Design the support for a radio near the top of a truck's mast. The mast rail is steel and upright. Datum: its front face is x = 0, with x to the rear; its outer side face is y = 0, with y outward; the radio's middle is z = 0.

- The radio weighs 0.3 kg and is 86 mm wide, 78 mm high and 25 mm deep. Its flat back lies at x = 0, facing the rear, and it covers y 25 to 111.
- It has two M6 threads, 12 mm deep, at y 78 and z ±25.
- Its cable leaves downward.
- A bolted block sits on the rail's side from x 13.6 rearward, y 0 to 25, z -30 to 40. It must stay removable.
- The truck shakes over floor joints, and people may knock the radio in transport.
- 300 a year.

A flat plate is enough, because the radio's back and the rail's front face lie in one plane. I laser-cut it from 6 mm S235 and weld its 78 mm edge to the rail's side. It occupies x 0 to 6, leaving 7.6 mm to the bolted block behind.

The plate runs 111 mm outward and is 78 mm high, so it ends flush with the radio and backs it fully against knocks. A narrower arm would carry 0.3 kg but leave the case exposed from behind. The free corners have 4 mm radii.

Two 6.6 mm holes take M6 screws from the rear. A 16 mm screw passes the 6 mm plate and enters the radio by 10 mm, short of the 12 mm thread's end. The cable side stays open below.

The model, in OpenSCAD:

```openscad
// Radio plate, drawn flat. x is the brief's y less 68, so that 0 is the radio's middle; y is the brief's z, and z its x.
// OUTER_Y and RADIO_Y are the rail's side and the radio's middle, measured from the truck's middle.

$fn = 96;

SIDES = [-1, 1];
TAB_T = 6;
OUTER_Y = 215;
RADIO_Y = 283;
RADIO_PITCH = 50;
CLEAR_6 = 6.6;  // ISO 273, medium

END_X = 43;
HALF_WIDTH = 39;
CORNER_R = 4;
EPS = 0.1;

module outline() {
    left = OUTER_Y - RADIO_Y;
    hull() {
        translate([left, -HALF_WIDTH])
            square([END_X - CORNER_R - left, 2 * HALF_WIDTH]);
        for (side = SIDES)
            translate([END_X - CORNER_R, side * (HALF_WIDTH - CORNER_R)])
                circle(r = CORNER_R);
    }
}

// Holes along z.
module holes(d, spots) {
    for (spot = spots)
        translate([spot[0], spot[1], -EPS])
            cylinder(d = d, h = TAB_T + 2 * EPS);
}

difference() {
    linear_extrude(TAB_T) outline();
    holes(CLEAR_6, [for (side = SIDES) [10, side * RADIO_PITCH / 2]]);
}
```
